This part keeps dirt in a chiller's water tank out of the pump. The operator takes it out for cleaning, by hand and without tools. Heights count from the tank's floor, sideways distances from the outlet's axis.

- Outlet: 27.3 mm bore, 72 mm up. Its pipe, 33.7 mm outside, stands 4 mm in from the wall.
- A stirrup on the wall, 77 mm wide and 15.5 mm deep inside, holds the part between 14 and 34 mm up.
- Cooling coils begin 23 mm from the wall and reach 299 mm up.
- Two pipe ends stick out of the wall 454 and 474 mm up. Between them it is free from 16 mm on one side to 26 mm on the other.
- The tank's rim is 509 mm up; its lid comes off. A fixed deck lies over the tank, 607 mm up.
- Flow 66 L/min. A 3 mm nozzle after the pump must not clog.
- Stands in water at 10 to 25 °C.
- 600 a year.

It is a shallow box, 76 × 110 × 15 mm, folded from 1.2 mm stainless 304 with its handle in one piece, then passivated. The tank's wall and floor close the two open sides. Because the foot is open, the box slides straight up past the outlet's pipe end.

Fifteen slots of 60 × 2 mm give 1800 mm², three times the outlet's 585 mm², so part of them may clog before the pump is starved. Clean, they see 0.6 m/s at 66 L/min. Round grit that passes 2 mm also passes the 3 mm nozzle; a thin flake may still clog it. The lowest slot is 43 mm up: it clears the stirrup, and settled dirt stays on the floor.

At 15 mm deep the box leaves 8 mm to the coils. It can only be tilted out once it is above them, so it needs a long handle. This ends 331 mm up, 178 mm below the rim, still within a hand's reach. It is 20 mm wide and lies against the wall, passing between the two pipe ends with 6 mm to spare at the nearer one.

The deck keeps the handle from being longer. If it ended 30 mm higher, the upright part would reach 299 + 361 = 660 mm with its foot above the coils, 53 mm too high; leaned into the tank on the way up, the box would have no clearance left between wall and coils. At 331 mm the part must still be leaned, since upright it would reach 630 mm, but now there is room for it. Leaned in under the deck, the box keeps about 4 mm from the coils, and at 25° its foot is above their top: with the box's depth it then stands 331 × cos 25° + 15 × sin 25° = 306 mm high, and there are 308 mm between coils and deck.

The model, in build123d:

```python
"""Suction strainer. A slotted box that stands on the floor with its rims against the wall, over the tank's outlet; its handle ends within a hand's reach of the rim. Drawn lying on its back: y is the height above the tank's floor, x counts from the outlet's axis, and the wall lies at z = -15."""

from build123d import *

EY = Vector(0, 1, 0)
EZ = Vector(0, 0, 1)
CUT = Mode.SUBTRACT
BOTH = (1, -1)
PORT_X = -176
TANK_X = (-127, 243)
TANK_Y = (-420, -96)
TANK_Z = (120, 630)
TANK_T = 1.2
TANK = Vector(TANK_X[0], TANK_Y[0], TANK_Z[0])  # the origin of its pieces
STRAINER, STRAINER_SLOT, STRAINER_PITCH, STRAINER_SLOTS = (76, 110, 15), (60, 2), 4, 15  # three times the outlet's area
STRAINER_HANDLE = (20, 330)  # its width and top; a longer one would jam under the deck on the way out
PUMP = Vector(PORT_X, 250, 193)  # the outlet lies at the height of its axis


def block(xs, ys, zs, mode=Mode.ADD):
    with Locations((min(xs), min(ys), min(zs))):
        Box(*(abs(b - a) for a, b in (xs, ys, zs)), align=Align.MIN, mode=mode)


def folded(plane, corners, t, radii={}):
    """The section of a folded sheet: the metal lies left of the corners, and bends have an inside radius of t unless radii says otherwise."""
    face = [Vector(*corner) for corner in corners]
    ways = [(b - a).normalized() for a, b in zip(face, face[1:])]
    lefts = [EZ.cross(way) for way in (ways[0], *ways, ways[-1])]
    back = [p + (a + b) * (t / (1 + a.dot(b))) for p, a, b in zip(face, lefts, lefts[1:])]
    with BuildSketch(plane) as section:
        Polygon(*face, *reversed(back), align=None)
        for k in range(1, len(face) - 1):
            inside, outside = (back[k], face[k]) if ways[k - 1].cross(ways[k]).Z > 0 else (face[k], back[k])
            fillet(section.vertices().sort_by_distance(inside)[0], radii.get(k, t))
            fillet(section.vertices().sort_by_distance(outside)[0], radii.get(k, t) + t)
    return section.sketch


def channel(plane, width, depth, t):
    """A U whose back lies at 0 and whose legs hang down."""
    return folded(plane, [(width / 2, -depth), (width / 2, 0), (-width / 2, 0), (-width / 2, -depth)], t)


(wide, high, deep), (handle, top) = STRAINER, STRAINER_HANDLE
with BuildPart() as strainer:
    extrude(folded(Plane.YZ, [(top, 0), (top, TANK_T - deep), (high, TANK_T - deep), (high, 0), (0, 0)], TANK_T), wide / 2 - 2 * TANK_T, both=True)
    for side in BOTH:
        block((side * handle / 2, side * wide), (high + 10, 2 * top), (-deep, 0), CUT)
    extrude(channel(Plane.XZ, wide, deep, TANK_T), high - 2 * TANK_T, EY)
    with Locations((0, PUMP.Z - TANK.Z - TANK_T)), GridLocations(0, STRAINER_PITCH, 1, STRAINER_SLOTS):
        Box(*STRAINER_SLOT, 2 * TANK_T, mode=CUT)

result = strainer.part
```
